Sixty times a year we need the pulley that drives a stepping conveyor. The belt is a T10 timing belt, 60 mm wide with 168 teeth, and runs over two equal pulleys 750 mm apart; the other pulley's flanges keep it in line, and so do the lips of the wear strip under the upper run, which stand 62 mm apart and end 39 mm short of this pulley's axis. The shaft has a seat of 15.98 mm diameter, 62 mm long between a shoulder and a spacer, both 20 mm across. A 5 mm wide parallel key, 40 mm long with round ends, stands with its top 10 mm from the shaft's axis. Torque is 3.4 N m running and 5.7 N m at peak, in a clean indoor workshop.

The belt's length fixes the tooth count: 1,680 − 2 × 750 leaves 180 mm for two half turns, which is 18 teeth. That is a stock size of toothed aluminium bar. Sawing it to length saves cutting any teeth, which suits sixty pieces a year.

The faces are turned to 62 mm, the length of the shaft's seat, which leaves the belt 1 mm each side. No flanges are fitted. The other pulley is over 13 diameters away, too far to guide the belt alone, but the wear strip's lips hold it to 1 mm either way until just before this pulley.

The bore is reamed to 16 mm and has a 0.5 mm lead-in at both ends. A 5 mm keyway is broached right through to 10.3 mm from the axis, 0.3 mm clear of the key. At peak torque the key pushes with 5.7 / 0.008 = 710 N. Over 35 × 2 mm of flank that is 10 MPa, low for 6061. Nearly 15 mm of metal remains between keyway and tooth floor.

The part in CadQuery (millimetres):

```python
"""Drive pulley."""

import math
import cadquery as cq

LEAD_IN = 0.5
GROOVE_H, GROOVE_MOUTH, GROOVE_FLOOR = 2.6, 6.2, 3.8
PULLEY_TEETH, PULLEY_R, PULLEY_W = 18, 27.7, 62
HUB_D = 16
KEY_W = 5
KEY_DEPTH = 3


def pulley_corners():
    """The section of T10 pulley bar: each groove, and the middle of the land after it."""
    # Stock profiles are given by their corners, so each land is two chords
    rim, floor, step = math.sqrt(PULLEY_R**2 - GROOVE_MOUTH**2 / 4), PULLEY_R - GROOVE_H, 2 * math.pi / PULLEY_TEETH
    groove = [(rim, -GROOVE_MOUTH / 2), (floor, -GROOVE_FLOOR / 2), (floor, GROOVE_FLOOR / 2), (rim, GROOVE_MOUTH / 2)]
    groove.append((PULLEY_R * math.cos(step / 2), PULLEY_R * math.sin(step / 2)))
    return [
        (x * math.cos(k * step) - y * math.sin(k * step), x * math.sin(k * step) + y * math.cos(k * step))
        for k in range(PULLEY_TEETH)
        for x, y in groove
    ]


KEYWAY_TO = HUB_D / 2 + KEY_W - KEY_DEPTH + 0.3

pulley = (
    cq.Workplane("XY")
    .polyline(pulley_corners())
    .close()
    .extrude(PULLEY_W)
    .faces(">Z")
    .workplane(origin=(0, 0, 0))
    .hole(HUB_D)
)

# A reamed or bored seat with its lead-in.
pulley = pulley.faces("<Z or >Z").edges("%CIRCLE").chamfer(LEAD_IN)

keyway = cq.Workplane("XY").box(KEYWAY_TO, KEY_W, PULLEY_W, centered=(False, True, False))

result = pulley.cut(keyway)
```
